A withdrawable circuit breaker is raised by hand. The operator's loose crank turns a horizontal shaft, which drives a vertical lift screw through mitre gears. Design the horizontal shaft. Distances run forward from the point where the two axes cross.

- Mitre gear: bore 16 mm, from 15 to 34 mm, with a 5 mm cross pin at 28.5 mm. Tooth load pushes the gear forward.
- Plain bush: bore 20 mm, from 35 to 50 mm.
- Ball bearing: bore 20 mm, from 82 to 113 mm, held to the shaft by a grub screw. The shaft is put in from the front.
- Crank: 14 mm square socket to DIN 79, 20 mm deep. The shaft must end at 138 mm.
- Torque: 11 N m in normal use, 20 N m if the operator forces it.
- Indoor switchroom; 150 a year.

The shaft must carry 20 N m from a square socket to a pinned gear and slide in from the front, so its diameters grow from the gear only as far as the bearings.

I turn it from C45 and zinc-plate it. The gear seat is 15.95 mm and ends in a shoulder at 34 mm, which takes the gear's forward thrust. From there a single 19.95 mm diameter runs through both bush and ball bearing, with 0.05 mm of play.

The last 20 mm is turned to 18 mm and milled to a 14 mm square. The 18 mm round trims the square's corners, which would otherwise measure 19.8 mm.

At 20 N m the 16 mm seat sees about 25 MPa in torsion before the effect of the pin hole, and the square about 35 MPa. Both are low for C45, so it needs no hardening. The 5 mm cross hole is drilled at 28.5 mm to match the gear.

The model, in build123d:

```python
"""Winding shaft."""

from build123d import *

def both(half, middle=0):
    return middle - half, middle + half


PLAY = 0.05  # off a shaft that runs in a bush
WIND_END = -62
SQUARE, SQUARE_LENGTH = 14, 20  # DIN 79, for the crank
SCREW_AT = (-30, 76)
LIFT_JOURNAL = 20
MITRE_BORE = 16
MITRE_BACK, MITRE_PIN = 34, 28.5  # from the apex
MITRE_PIN_D = 5
CUT, FAR = Mode.SUBTRACT, 1200


def outline(points):
    """A face through corners (x, y), or (x, y, radius) where they are rounded."""
    if sum(a[0] * b[1] - b[0] * a[1] for a, b in zip(points, [*points[1:], points[0]])) < 0:
        points = points[::-1]
    face = Face(Wire.make_polygon([p[:2] for p in points]))
    for p in points:
        if len(p) > 2 and p[2]:
            face = face.fillet_2d(p[2], [face.vertices().sort_by_distance((p[0], p[1], 0))[0]])
    return face


def rect(x0, x1, y0, y1, radius=0):
    return [(x0, y0, radius), (x1, y0, radius), (x1, y1, radius), (x0, y1, radius)]


def prism(shape, z0, z1, mode=Mode.ADD, plane=Plane.XY):
    """Extrudes corners or a face from z0 to z1 along the plane's normal."""
    face = outline(shape) if isinstance(shape, list) else shape
    extrude(plane.offset(z0) * face, amount=z1 - z0, dir=plane.z_dir, mode=mode)


def bosses(places, d, z0, z1, mode=Mode.ADD, plane=Plane.XY):
    with Locations(*[plane.location * Pos(x, y, (z0 + z1) / 2) for x, y in places]):
        Cylinder(d / 2, abs(z1 - z0), mode=mode)


def holes(places, d, z0=-FAR, z1=FAR, plane=Plane.XY):
    bosses(places, d, z0, z1, CUT, plane)


def cross_hole(d, z, angle=0):
    """Right through the axis at height z."""
    holes([(0, z)], d, plane=Plane.YZ.rotated((0, 0, angle)))


def turned(profile, mode=Mode.ADD):
    """Revolves corners (radius, z) about Z."""
    revolve(Plane.XZ * outline(profile), Axis.Z, mode=mode)


def stepped(z0, *steps, edge=0.5, root=0):
    """A shaft from z0 in steps (diameter, to z), chamfered at both ends. root rounds the foot of each shoulder."""
    profile = [(d / 2, z, root * (d < max(lower, upper))) for (lower, z), (upper, _) in zip(steps, steps[1:]) for d in (lower, upper)]
    r0, r1, z1 = steps[0][0] / 2, steps[-1][0] / 2, steps[-1][1]
    turned([(0, z0), (r0 - edge, z0), (r0, z0 + edge), *profile, (r1, z1 - edge), (r1 - edge, z1), (0, z1)])


with BuildPart() as part:
    end = SCREW_AT[1] - WIND_END
    stepped(14, (MITRE_BORE - PLAY, MITRE_BACK), (LIFT_JOURNAL - PLAY, end - SQUARE_LENGTH), (18, end))
    prism(outline(rect(*both(15), *both(15))) - outline(rect(*both(SQUARE / 2), *both(SQUARE / 2))), end - SQUARE_LENGTH, end, CUT)
    cross_hole(MITRE_PIN_D, MITRE_PIN)

result = part.part
```
